Grippers bolt to this part, the last moving piece of a clean-room robot. Its front follows ISO 9409-1-31.5-4-M5: Ø40 h8 outside, four M5 on Ø31.5, a Ø20 H7 recess 6 mm deep and a Ø5 H7 pin hole on the same circle, 45° from a thread. The datum is the output face of the reducer behind it, Ø39 with a Ø13 bore, and the tool face lies 15 mm ahead of it. A Ø3 × 8 dowel, pressed half its length into the back of this part, slides into a hole in that output face, 15 mm from the axis and 22.5° clockwise from the pin hole as seen from the tool. The reducer can be ordered with threads to suit, up to M4. It must be greased through its centre without removing this part. The tool weighs 3 kg; the drive peaks at 12 N m about the axis. Production is 300 a year.

The standard fills the front with holes, and the part's own screws must fit between them. I turn it from 303 stainless, which stays bare and takes repeated tool changes on its threads.

Two M4 screws sit opposite each other on Ø30, in notches open to the rim. The other diagonal has the pin hole, so there I use two M2.5, sunk 10 mm deep; one goes down through the pin hole and lies under its floor. Two opposite pairs keep the clamping force centred. At 4 and 1.5 kN and a friction of 0.15 they hold 0.15 × (8,000 × 0.015 + 3,000 × 0.01575) = 25 N m, twice the peak. The price is a Ø4.8 counterbore round a Ø4.5 head, which is tight.

A Ø12.96 spigot centres the part in the reducer. A hole through the middle is the grease inlet and takes an M5 plug. Behind the Ø40 rim the body is Ø38 for 4 mm.

The model, in CadQuery:

```python
"""Tool flange. ISO 9409-1-31.5-4-M5, with the grease inlet of axis 6 in its middle.

z points to the tool. The reducer's output face, the datum, lies at z = 75, and the tool face at z = 90.
"""

import cadquery as cq

FLANGE_FACE = 90
PITCH = {2.5: 0.45, 3: 0.5, 4: 0.7, 5: 0.8, 6: 1, 8: 1.25, 16: 1.5, 20: 1.5}
CLEAR = {2.5: 2.9, 3: 3.4, 4: 4.5, 5: 5.5, 6: 6.6, 8: 9}
LEAD_IN = 0.5
PILOT_PLAY = 0.04
DOWEL_GRIP = 0.01
DOWEL_LENGTH = {3: 8, 4: 10}
FLAT_14 = {"length": 25, "out_d": 39, "out_pcd": 30, "out_m": 4, "bore": 13, "dowel": (3, 15, 22.5)}  # dowel: diameter, radius, degrees
NOSE_GEAR = 50
FLANGE_D, FLANGE_PCD, FLANGE_RECESS, FLANGE_PIN, FLANGE_NECK = 40, 31.5, (20, 6), (5, 7), 4  # ISO 9409-1-31.5-4-M5: 40 h8, recess 20 H7, pin 5 H7


def dowel_depth(d):
    return DOWEL_LENGTH[d] / 2 + 0.5


FLANGE_LOW, FLANGE_SINK = NOSE_GEAR + FLAT_14["length"], 4.5
PILOT_R = (FLAT_14["bore"] - PILOT_PLAY) / 2
NECK_R = FLAT_14["out_d"] / 2 - 0.5
RIM_R, RIM_LOW, RIM_CHAMFER = FLANGE_D / 2, FLANGE_LOW + FLANGE_NECK, 0.3
RECESS_R, RECESS_FLOOR = FLANGE_RECESS[0] / 2, FLANGE_FACE - FLANGE_RECESS[1]
FLANGE_PROFILE = [
    (2.1, FLANGE_LOW - 2),
    (PILOT_R - LEAD_IN, FLANGE_LOW - 2),
    (PILOT_R, FLANGE_LOW - 2 + LEAD_IN),
    (PILOT_R, FLANGE_LOW),
    (NECK_R, FLANGE_LOW),
    (NECK_R, RIM_LOW),
    (RIM_R - RIM_CHAMFER, RIM_LOW),
    (RIM_R, RIM_LOW + RIM_CHAMFER),
    (RIM_R, FLANGE_FACE - LEAD_IN),
    (RIM_R - LEAD_IN, FLANGE_FACE),
    (RECESS_R + LEAD_IN, FLANGE_FACE),
    (RECESS_R, FLANGE_FACE - LEAD_IN),
    (RECESS_R, RECESS_FLOOR),
    (2.1, RECESS_FLOOR),
]
FLANGE_SPOT = 7.5
DEEP_M, DEEP_SINK, DEEP_SPOTS = 2.5, 10, (4.8, 6.5)
THREAD_M, THREAD_DEPTH = 5, 8

flange = cq.Workplane("XZ").polyline(FLANGE_PROFILE).close().revolve(360, (0, 0), (0, 1))

flange = (
    flange.copyWorkplane(cq.Workplane("XY", origin=(0, 0, FLANGE_FACE)))
    .polarArray(FLAT_14["out_pcd"] / 2, 135, 360, 2)
    .cboreHole(CLEAR[FLAT_14["out_m"]], FLANGE_SPOT, FLANGE_SINK)
    # Two opposite screws lie in notches that are open to the rim.
    .polarArray(FLAT_14["out_pcd"] / 2 + 4, 135, 360, 2)
    .slot2D(8 + FLANGE_SPOT, FLANGE_SPOT)
    .cutBlind(-FLANGE_SINK)
)

for angle, d in zip((45, 225), DEEP_SPOTS):
    flange = flange.polarArray(FLANGE_PCD / 2, angle, 360, 1).cboreHole(CLEAR[DEEP_M], d, DEEP_SINK)

flange = (
    flange.polarArray(FLANGE_PCD / 2, 45, 360, 1)
    .hole(FLANGE_PIN[0] + 0.01, FLANGE_PIN[1])
    # Blind threads, drilled three pitches deeper.
    .polarArray(FLANGE_PCD / 2, 0, 360, 4)
    .hole(THREAD_M, THREAD_DEPTH)
    .polarArray(FLANGE_PCD / 2, 0, 360, 4)
    .hole(THREAD_M - PITCH[THREAD_M], THREAD_DEPTH + 3 * PITCH[THREAD_M])
    .pushPoints([(0, 0)])
    .hole(5)
)

# Each dowel is tight in one piece and slides in the other.
dowel_d, dowel_r, dowel_angle = FLAT_14["dowel"]
dowel_hole = (
    cq.Workplane("XY", origin=(0, 0, FLANGE_LOW))
    .polarArray(dowel_r, dowel_angle, 360, 1)
    .circle((dowel_d - DOWEL_GRIP) / 2)
    .extrude(dowel_depth(dowel_d))
)

result = flange.cut(dowel_hole)
```
